Needed: 100,000 propellers a year for a toy quadcopter, turning anticlockwise seen from above, each to lift 56 g at 6,100 rpm with 6.8 mN m. Its mount is a nylon cone, 3.8 mm at the foot and 3.4 mm at the top over 15.5 mm, with a flat 1.25 mm from the axis along the top 6 mm and a 1.1 mm hole in its end for a 1.4 x 5 mm tapping screw, whose head is 2.7 mm across. With the cone's top as datum, a motor fairing stands 9 to 18 mm from the axis and reaches up to 4.9 mm below it. The nearest neighbouring rotor's axis is 144 mm away. A knob on the aircraft's back comes within 73 mm of a rear rotor's axis, and stands from 6 mm below the datum up to its level. Beginners will hit furniture with it and change it themselves.

A large disc lifts with the least power, so I go to 132 mm, which leaves 12 mm to the next disc and 7 mm to the knob. Polypropylene bends in a knock where a stiffer plastic would snap.

The blade is just under 20 mm wide near the root and 12 mm at the tip, and thins from 1 to 0.75 mm. Its slope peaks at 0.32 about 31 mm out and falls to 0.2 at the tip, where the air comes faster. Near the hub it is much flatter, so that the trailing edge passes over the fairing, by about 2 mm. Each blade carries 0.27 N some 40 mm from its root, 11 N mm; on 12.6 x 1 mm that is about 5 MPa. The blade's own 0.7 g pulls outward with 10 N at full speed, from 2.7 mm below the root, which adds 27 N mm. With 0.8 MPa from the pull itself that makes 19 MPa at most, and less as the blade straightens; polypropylene yields at about 30.

The stem's socket has 0.06 mm of play a side and a matching flat. One screw clamps a 1.2 mm web onto the cone's top, with its head sunk in the hub. The tips' corners are rounded by 4 mm.

The part in build123d (millimetres):

```python
"""Propeller A, upright on the rotor's axis. The top of the mount's cone, the brief's datum, is at z = 23.9."""

import math
from functools import cache
from build123d import *

UP = (Align.CENTER, Align.CENTER, Align.MIN)
DRAFT = 0.7  # degrees, on the screw's well and the driving flat
CLEAR = 1.6
WELL = 3.1
ADAPTER_TOP = 23.9
ADAPTER_ROOT = 3.8
ADAPTER_TIP = 3.4
COLLAR_TOP = 8.4
DRIVE_FLAT = 1.25
DRIVE_FLAT_L = 6
PROP, PROP_EDGE, PROP_ROOT, PROP_KINK, PROP_TIP, PROP_CORNER = 132, 6.3, 5.5, (14.5, -13.5), -5.8, 4
PROP_LEVEL, PROP_STEP, PROP_CAMBER, PROP_DROOP = 25.5, 6.2, 0.011, 0.035
PROP_SLOPES = [0, 0.07, 0.14, 0.21, 0.28, 0.32, 0.3, 0.275, 0.25, 0.23, 0.21, 0.19]  # of the section, from the hub outward; the root lies flat enough to clear the fairing in a flip
PROP_THICK = (1, 0.75)  # at root and tip
HUB, STEM_END, PROP_TOP, PROP_SEAT = 6.2, 5.7, 26.8, 25.1


def lean(length, angle=DRAFT):
    return length * math.tan(math.radians(angle))


def taper(d, start, end, angle=DRAFT, lead=0.0):
    """A round boss, post or well that is d across at start, with a lead-in there, and widens toward end."""
    length = abs(end - start)
    with BuildPart(Plane((0, 0, start), (1, 0, 0), (0, 0, end - start))) as cone:
        Cone(d / 2, d / 2 + lean(length, angle), length, align=UP)
        if lead:
            chamfer(cone.edges().filter_by(GeomType.CIRCLE).sort_by(SortBy.RADIUS)[0], lead)
    return cone.part


def drive_cone(play=0.0):
    """The adapter's taper with its driving flat; with play, the propeller's socket."""
    with BuildPart() as cone:
        with Locations((0, 0, COLLAR_TOP)):
            Cone(ADAPTER_ROOT / 2 + play, ADAPTER_TIP / 2 + play, ADAPTER_TOP - COLLAR_TOP, align=UP)
        with BuildSketch(Plane.XZ):
            foot, flat = ADAPTER_TOP - DRIVE_FLAT_L + 2 * play, DRIVE_FLAT + play
            Polygon((flat, ADAPTER_TOP), (flat + lean(DRIVE_FLAT_L), foot), (HUB, foot), (HUB, ADAPTER_TOP), align=None)
        extrude(amount=HUB, both=True, mode=Mode.SUBTRACT)
    return cone.part


def camber(station, reach, face=0):
    """Three control points of the blade's section at a station: its middle line, or its upper (1) or lower (-1) face."""
    k = min(abs(station), len(PROP_SLOPES) - 1)
    slope, thick = PROP_SLOPES[k], PROP_THICK[0] + (PROP_THICK[1] - PROP_THICK[0]) * k / (len(PROP_SLOPES) - 1)
    level = PROP_LEVEL - PROP_DROOP * PROP_STEP * max(k - 2, 0) - slope * PROP_EDGE + PROP_CAMBER * PROP_EDGE**2 + face * thick / 2
    rise, droop = math.copysign(slope, station) * reach, (PROP_CAMBER + face * 0.0008) * reach**2
    return [(-reach, level - rise - droop), (0, level + droop), (reach, level + rise - droop)]


@cache
def propeller():
    """The propeller that turns anticlockwise from above."""
    last = len(PROP_SLOPES) - 1
    blade = [(PROP_ROOT, -PROP_EDGE), PROP_KINK, (PROP / 2, PROP_TIP), (PROP / 2, PROP_EDGE)]
    with BuildPart() as prop:
        for station in range(-last, last + 1):
            with BuildSketch(Plane.YZ.offset(station * PROP_STEP)):
                with BuildLine():
                    over, under = Bezier(*camber(station, 15, 1)), Bezier(*camber(station, 15, -1))
                    Line(over @ 0, under @ 0)
                    Line(over @ 1, under @ 1)
                make_face()
        loft()
        with BuildSketch() as plan:
            Polygon(*blade, *[(-x, -y) for x, y in blade], align=None)
            fillet([v for v in plan.vertices() if abs(v.X) > PROP / 2 - 1], PROP_CORNER)
            fillet([v for v in plan.vertices() if abs(v.X) < PROP / 4], 1.5)
        extrude(amount=PROP_TOP + 3, mode=Mode.INTERSECT)
        with BuildSketch(Plane.XZ):
            Polygon((0, COLLAR_TOP + 0.2), (STEM_END / 2, COLLAR_TOP + 0.2), (HUB / 2, PROP_LEVEL), (HUB / 2 - 0.3, PROP_TOP), (0, PROP_TOP), align=None)
        revolve(axis=Axis.Z)
        add(drive_cone(0.06), mode=Mode.SUBTRACT)
        add(taper(WELL, PROP_SEAT, PROP_TOP + 1), mode=Mode.SUBTRACT)
        Cylinder(CLEAR / 2, PROP_TOP, align=UP, mode=Mode.SUBTRACT)
        chamfer(prop.edges().group_by(Axis.Z)[0].sort_by(SortBy.RADIUS)[0], 0.3)
    return prop.part


with BuildPart() as prop:
    add(propeller())

result = prop.part
```
